Design the cover over a small drone's camera and electronics. It meets water at 3 m/s when the craft lands inverted, about 4.5 kPa, and then lies submerged. We need 2,000 a year.

Positions are from the craft's centre at the level of the post tops (z = 0); the front is -y.

- Fixing points: two posts at x = ±18.0, y = 0, for 1.2 mm screws with 2.4 mm heads.
- Lens: 8 mm diameter, front glass at y = -11.5, z = 10.5, looking 20° up. The camera body behind it is up to 11 x 10 mm and ends 11.6 mm behind the glass.
- At the front, cover an eye that reaches y = -19.7 and z = 1.5, with a screw head 0.6 mm high on top at y = -18.0.
- Propellers of 17.3 mm radius turn below, at x, y = ±23. Their air must not be blocked.
- A hot 13 x 14 mm transmitter, 1.8 mm thick, needs moving air. The middle of its underside is at y = 9.4, z = 6.1, and it slopes 20° down to the rear. Two antennas rise near its front edge.
- The cover comes off without unplugging anything.

The cover has to protect the camera while leaving the transmitter in the air, so it is a bell with a snout and an open back. The opening starts at y = 2.5, 14 mm wide at the rim, and everything behind y = 11 is left away. Antennas stand free in it, water drains out, and the shell, first drawn forwards off the lens, lifts away with no wire attached.

It is moulded in polycarbonate for impact strength, with a 1.05 mm wall. The opening widens upwards, so the upper half of the mould forms it in the same straight pull. The lens bore slants against that pull and is drilled afterwards, at 8.4 mm, which leaves 0.2 mm round the lens.

In plan the shell reaches 21.6 mm forward over the front eye, but draws in to 13.4 mm on the diagonals and stays outside the propeller discs. Above, it closes round the camera at 15.5 mm height. Two ears, 1 mm thick with 1.3 mm holes, reach out to the posts.

The model, in CadQuery:

```python
"""Canopy."""

import math
import cadquery as cq

LIP_Z = 17.6
POST_PITCH = 25.5  # whoop board pattern, turned 45 degrees
POST_R = POST_PITCH / math.sqrt(2)
POST_HEIGHT = 3.5
WEB_END = 21
CANOPY_Z = LIP_Z + POST_HEIGHT
CANOPY_WALL = 1.05
CANOPY_ROWS = [
    (0.0, 0.0, (21.6, 19.9, 14.9, 13.4, 13.9, 16.0, 17.3, 15.8, 14.0, 13.7, 15.2, 19.0, 21.9)),
    (1.4, 0.0, (21.3, 19.3, 14.6, 13.0, 13.2, 14.5, 15.3, 14.4, 13.4, 13.3, 14.9, 18.6, 21.4)),
    (2.9, 0.0, (20.2, 18.2, 14.1, 12.5, 12.4, 13.0, 13.5, 13.1, 12.7, 12.9, 14.6, 17.7, 20.2)),
    (4.3, 0.0, (18.3, 16.7, 13.5, 12.0, 11.6, 11.8, 12.0, 12.0, 12.0, 12.5, 14.1, 16.6, 18.4)),
    (6.1, 0.0, (15.3, 14.4, 12.6, 11.3, 10.8, 10.7, 10.8, 10.8, 11.1, 11.8, 13.2, 14.8, 15.7)),
    (8.5, -1.0, (11.6, 11.5, 11.0, 10.3, 9.8, 9.5, 9.5, 9.6, 9.9, 10.7, 11.7, 12.6, 13.0)),
    (10.9, -2.5, (8.6, 8.7, 8.9, 8.9, 8.6, 8.4, 8.3, 8.3, 8.6, 9.0, 9.5, 9.9, 10.0)),
    (12.8, -3.8, (6.5, 6.6, 6.9, 7.1, 7.2, 7.1, 7.0, 6.9, 6.9, 7.0, 7.1, 7.2, 7.2)),
    (14.2, -4.9, (4.6, 4.7, 4.9, 5.2, 5.4, 5.4, 5.3, 5.1, 4.9, 4.8, 4.7, 4.6, 4.6)),
    (15.1, -5.6, (2.7, 2.7, 2.8, 3.0, 3.1, 3.2, 3.2, 3.1, 2.9, 2.8, 2.7, 2.6, 2.6)),
    (15.5, -6.0, (0.8, 0.8, 0.8, 0.8, 0.8, 0.8, 0.8, 0.8, 0.8, 0.8, 0.8, 0.8, 0.8))]
EAR_R, EAR_THICK, EAR_HOLE, EAR_ROOT = 1.8, 1, 1.3, 15.6
VENT_Y, VENT_END, VENT_HALF, VENT_R, VENT_DRAFT = 2.5, 11, 7, 3, 1  # the back is open down to the rim, for cooling air and the antennas
LENS_Y, LENS_Z, CAMERA_TILT = -11.5, 31.6, 20
LENS_D = 8
LENS_PLAY = 0.4
HOLDER_AT = 5.5
CAMERA_PLACE = cq.Location((0, LENS_Y, LENS_Z), (90 - CAMERA_TILT, 0, 0))


def canopy_rings(wall):
    """Points round each level of the canopy, from the tail, moved inward by wall."""
    rings = []
    for z, centre, radii in CANOPY_ROWS:
        around = [*radii[:0:-1], *radii[:-1]]
        angles = [math.pi * (2 * k / len(around) - 1) for k in range(len(around))]
        rings.append([cq.Vector(r * math.sin(a), centre - r * math.cos(a), z) for r, a in zip(around, angles)])
    if not wall:
        return rings
    moved = []
    for i, ring in enumerate(rings):
        below, above = rings[max(i - 1, 0)], rings[min(i + 1, len(rings) - 1)]
        normals = [(ring[(k + 1) % len(ring)] - ring[k - 1]).cross(above[k] - below[k]).normalized() for k in range(len(ring))]
        drop = wall * sum(n.z for n in normals) / len(ring)
        moved.append([p - cq.Vector(n.x, n.y, 0) * ((wall - drop * n.z) / (n.x ** 2 + n.y ** 2)) - cq.Vector(0, 0, drop) for p, n in zip(ring, normals)])
    return moved


def canopy_body(wall=0.0):
    levels = [
        cq.Wire.assembleEdges([cq.Edge.makeSpline(ring, periodic=True, parameters=list(range(len(ring) + 1)))])
        for ring in canopy_rings(wall)
    ]
    return cq.Workplane(obj=cq.Solid.makeLoft(levels))


def canopy_ears():
    middle = (POST_R + EAR_ROOT - EAR_R) / 2
    return (
        cq.Workplane("XY")
        .pushPoints([(middle, 0), (-middle, 0)])
        .slot2D(POST_R - EAR_ROOT + 3 * EAR_R, 2 * EAR_R)
        .extrude(EAR_THICK)
    )


def canopy_lens_bore():
    place = cq.Location((0, 0, -CANOPY_Z)) * CAMERA_PLACE * cq.Location((0, 0, -HOLDER_AT + 1))
    return cq.Workplane(cq.Plane(place)).circle((LENS_D + LENS_PLAY) / 2).extrude(LENS_D)


def canopy_vent():
    top = CANOPY_ROWS[-1][0]
    sections = [
        cq.Sketch()
        .rect(2 * (VENT_HALF + grow), 2 * (WEB_END + grow))
        .vertices()
        .fillet(VENT_R + grow)
        .moved(cq.Location((0, VENT_Y + WEB_END, z)))
        for z, grow in ((0, 0), (top, VENT_DRAFT))
    ]
    back = (
        cq.Workplane("YZ")
        .polyline([(VENT_END, 0), (2 * WEB_END, 0), (2 * WEB_END, top), (VENT_END - VENT_DRAFT, top)])
        .close()
        .extrude(WEB_END, both=True)
    )
    return cq.Workplane("XY").placeSketch(*sections).loft().union(back)


outside, inside, ears, bore, vent = canopy_body(), canopy_body(CANOPY_WALL), canopy_ears(), canopy_lens_bore(), canopy_vent()
canopy = (
    outside
    .union(ears)
    .cut(inside)
    .cut(bore)
    .cut(vent)
    .copyWorkplane(cq.Workplane("XY", origin=(0, 0, EAR_THICK)))
    .pushPoints([(POST_R, 0), (-POST_R, 0)])
    .hole(EAR_HOLE, EAR_THICK)
)

result = canopy
```
